Two flight batteries lie side by side and slide aft into their plugs. Something removable has to keep them there, and that is your part: one per aircraft, 60 a year.

Take the packs' front faces as y = 0, forward positive, the tray as z = 0, and x from the middle. The packs are centred at x = ±36.5, 72 mm wide, and weigh 4.7 kg each. A T-slot in each base is open at the front, 21 mm wide and 6.8 mm high, so there is nothing to push against below that in the middle. Each pack's handle stands 26 mm forward at z = 118 to 128, so your part goes in from the front, under the handles.

Your part rests on two guides at x = ±36.5, 12 mm wide, with their tops at z = 3.3. Captive M4 thumb screws with 13 mm heads go down through it at x = ±36.5, y = 19.3. They pass through 5 mm holes in the guides and the tray and screw into posts with their tops at z = -4. The packs may push forward at 3 g. It is taken out at every battery change, with gloves on, at -15 to 45 °C.

A flat bar across both packs does the job, so I cut it from 9 mm birch plywood by laser, drill and counterbore it, and varnish it. It is light and won't scratch the battery cases.

Resting at z = 3.3, it reaches up to 12.3. That puts 5.5 mm of its edge above the packs' T-slots, against solid case, besides the contact on either side of each slot.

It is 110 mm wide, so it covers most of each pack's front, and 46 mm long. The rear edge stands 0.3 mm off the packs: close enough to keep the plugs home, loose enough to drop in.

The thumb screws pass through 4.5 mm holes, 19 mm from the rear edge. At 3 g each pack pushes with 138 N. The screws must be done up firmly, so that friction shares the push.

The wood lies flat on the guides, so under a plain hole the ring that keeps each screw captive would hold it up by the ring's own 0.8 mm. Each hole therefore has a counterbore from below, 9 mm across and 1.5 mm deep, for a ring 8 mm across.

The ring must slide on the screw, or neither screw could leave its post while the other holds the wood down. So order the screws 22 mm long, with the shank thinned to 3 mm for 14 mm below the head. They reach 5.7 mm into their posts, and 14 mm less 7.5 mm of wood and the ring lets them rise just that far. On the thinned shank the 7.5 mm of wood bears 6.1 MPa.

The screw is weaker than the wood. With that counterbore it stands free for 8.8 mm above its post, and without friction 138 N bends it with 1.2 N m: about 400 MPa in its 3.14 mm core, and 340 MPa at the foot of the thinned shank, 2.3 mm higher. Soft stainless steel yields well below that, so order the screws in class 70, which yields at 450 MPa.

The corners are rounded at 5 mm, and a 48 x 18 mm slot opens the middle.

The part in FreeCAD (millimetres):

```python
"""Pack stop."""

import FreeCAD as App
import Part
from FreeCAD import Vector

SEAM = 0.3  # gap between the stop and the packs
PACK = (72, 250, 138)
PACK_X = 36.5
PACK_END = 120
PACK_STOP, PACK_STOP_Y = (110, 46, 9), PACK_END - PACK[1] - SEAM
STOP_SCREWS = [(x, PACK_STOP_Y - 19) for x in (PACK_X, -PACK_X)]
RING_SEAT = (9, 1.5)  # counterbore for the ring that keeps a screw captive


def make_slot(length, width, height):
    """A slot along x, centred on the origin, standing on z = 0."""
    r = width / 2
    x = length / 2 - r
    wire = Part.Wire([
        Part.LineSegment(Vector(-x, -r, 0), Vector(x, -r, 0)).toShape(),
        Part.Arc(Vector(x, -r, 0), Vector(x + r, 0, 0), Vector(x, r, 0)).toShape(),
        Part.LineSegment(Vector(x, r, 0), Vector(-x, r, 0)).toShape(),
        Part.Arc(Vector(-x, r, 0), Vector(-x - r, 0, 0), Vector(-x, -r, 0)).toShape(),
    ])
    return Part.Face(wire).extrude(Vector(0, 0, height))


def make_pack_stop():
    """Screwed down ahead of the packs, it keeps them in their sockets.

    Here y runs aft, with the packs' front faces at y = -130, and z = 0 is the stop's underside, 3.3 over the tray.
    """
    length, width, height = PACK_STOP
    stop = Part.makeBox(length, width, height, Vector(-length / 2, PACK_STOP_Y - width, 0))
    corners = [e for e in stop.Edges if e.BoundBox.ZLength > height / 2]
    stop = stop.makeFillet(5, corners)
    slot = make_slot(48, 18, height)
    stop = stop.cut(slot.translated(Vector(0, PACK_STOP_Y - width / 2, 0)))
    for x, y in STOP_SCREWS:
        stop = stop.cut(Part.makeCylinder(4.5 / 2, height, Vector(x, y, 0)))
        # on the underside
        stop = stop.cut(Part.makeCylinder(RING_SEAT[0] / 2, RING_SEAT[1], Vector(x, y, 0)))
    return stop


result = make_pack_stop()
Part.show(result)
```
